- Sets and holds the angle of a tilting camera plate on a drone.
- Datum: tilt axis, x to the rear, y up.
- Fixed under the plate, whose underside is at y = 8 when level; M3 screws come down at x = -82 and x = -74, 5 mm deep.
- Runs in a fixed fork 6.4 mm wide. There a ball of 4.5 mm diameter presses from one side and a cone point M6 screw from the other, both 78 mm from the axis and 12° below level at the front.
- Must catch every 5°, from 10° nose down to 30° nose up.
- Holds 48 N along its path, twice that in a hard landing.
- Reset many times a day, in dust. 40 a year.

The catch points move on a circle about the tilt axis, so the stay is an arc, from 72 to 86 mm radius, with nine holes at 78 mm. Steps of 5° put them 6.8 mm apart. I mill it from aluminium 6061-T6, 6 mm thick, which leaves 0.4 mm of play in the fork.

Each hole is 2.5 mm through, with a 90° cone of 4.5 mm in both faces. The ball seats in one cone and the lock screw's point in the other, so a single row of holes serves both. Between neighbouring cones 2.3 mm of face remains.

The ball would soon groove bare aluminium; the black anodising slows that. Its head is a flat foot about 16 mm long under the plate, with two M3 holes threaded 7 mm deep from above. Two screws in line with the arc resist its pull better than one, and 1.5 mm of wall remains beside each thread.

The model, in build123d:

```python
"""Tilt stay. An arc about the pivot with one hole for each step of tilt: the plunger's ball drops into one end of it, the lock screw's point into the other."""

import functools
import math
from build123d import *

M3_TAP = 3
M3_DRILL = 2.5
TILT_MIN = -10
TILT_MAX = 30
TILT_STEP = 5
PIVOT_DROP = 8
STAY_EDGES, STAY_R, STAY_T, STAY_LOCK = (72, 86), 78, 6, 12  # STAY_LOCK: degrees of the lock screw below the pivot
STAY_FOOT, STAY_SCREWS = -70, (-82, -74)
INDEX_HOLE, INDEX_CONE = 2.5, 4.5  # the stay's holes, with a 90 degree cone in both faces
LUG_THREAD, LUG_DRILLED = 7, 9


def polar(r, degrees):
    return r * math.cos(math.radians(degrees)), r * math.sin(math.radians(degrees))


def outline(points):
    """A face inside straight lines through (x, y) or (x, y, radius of that corner)."""
    corners = []
    for before, here, after in zip(points[-1:] + points[:-1], points, points[1:] + points[:1]):
        p, r = Vector(*here[:2]), here[2] if len(here) > 2 else 0
        a, b = (Vector(*before[:2]) - p).normalized(), (Vector(*after[:2]) - p).normalized()
        half = math.radians(a.get_angle(b)) / 2
        reach = r / math.tan(half)
        corners.append((p + a * reach, p + (a + b).normalized() * (r / math.sin(half) - r) if r else None, p + b * reach))
    edges = []
    for (start, middle, end), following in zip(corners, corners[1:] + corners[:1]):
        if middle is not None:
            edges.append(Edge.make_three_point_arc(start, middle, end))
        if (following[0] - end).length > 1e-6:
            edges.append(Edge.make_line(end, following[0]))
    face = Face(Wire(edges))
    return face if face.normal_at().Z > 0 else -face


@functools.cache
def tapped_m3():
    """A blind M3 hole that goes down from z = 0."""
    point = LUG_DRILLED + M3_DRILL / 2 / math.tan(math.radians(59))
    with BuildPart() as hole:
        with BuildSketch(Plane.XZ):
            add(outline([(0, 0), (M3_TAP / 2, 0), (M3_TAP / 2, -LUG_THREAD), (M3_DRILL / 2, -LUG_THREAD), (M3_DRILL / 2, -LUG_DRILLED), (0, -point)]))
        revolve(axis=Axis.Z)
    return hole.part


STAY_HOLES = [polar(STAY_R, 180 + STAY_LOCK + t) for t in range(TILT_MIN, TILT_MAX + 1, TILT_STEP)]

inner, outer = STAY_EDGES
with BuildPart() as stay:
    with BuildSketch() as face:
        Circle(outer)
        Circle(inner, mode=Mode.SUBTRACT)
        add(outline([(0, PIVOT_DROP), (0, 0), polar(2 * outer, 185 + STAY_LOCK + TILT_MAX), (-2 * outer, PIVOT_DROP)]), mode=Mode.INTERSECT)
        add(outline([(-STAY_R, PIVOT_DROP), (STAY_FOOT, PIVOT_DROP), (STAY_FOOT, 2), (-inner, -4), (-STAY_R, -4)]))
        fillet(face.vertices().sort_by(Axis.Y)[:2], 3)
    extrude(amount=STAY_T)
    with Locations([Pos(x, y, z) * Rot(turn, 0, 0) for x, y in STAY_HOLES for z, turn in ((STAY_T, 0), (0, 180))]):
        CounterSinkHole(INDEX_HOLE / 2, INDEX_CONE / 2, STAY_T, 90)
    with Locations([Pos(x, PIVOT_DROP, STAY_T / 2) * Rot(-90, 0, 0) for x in STAY_SCREWS]):
        add(tapped_m3(), mode=Mode.SUBTRACT)

result = stay.part
```
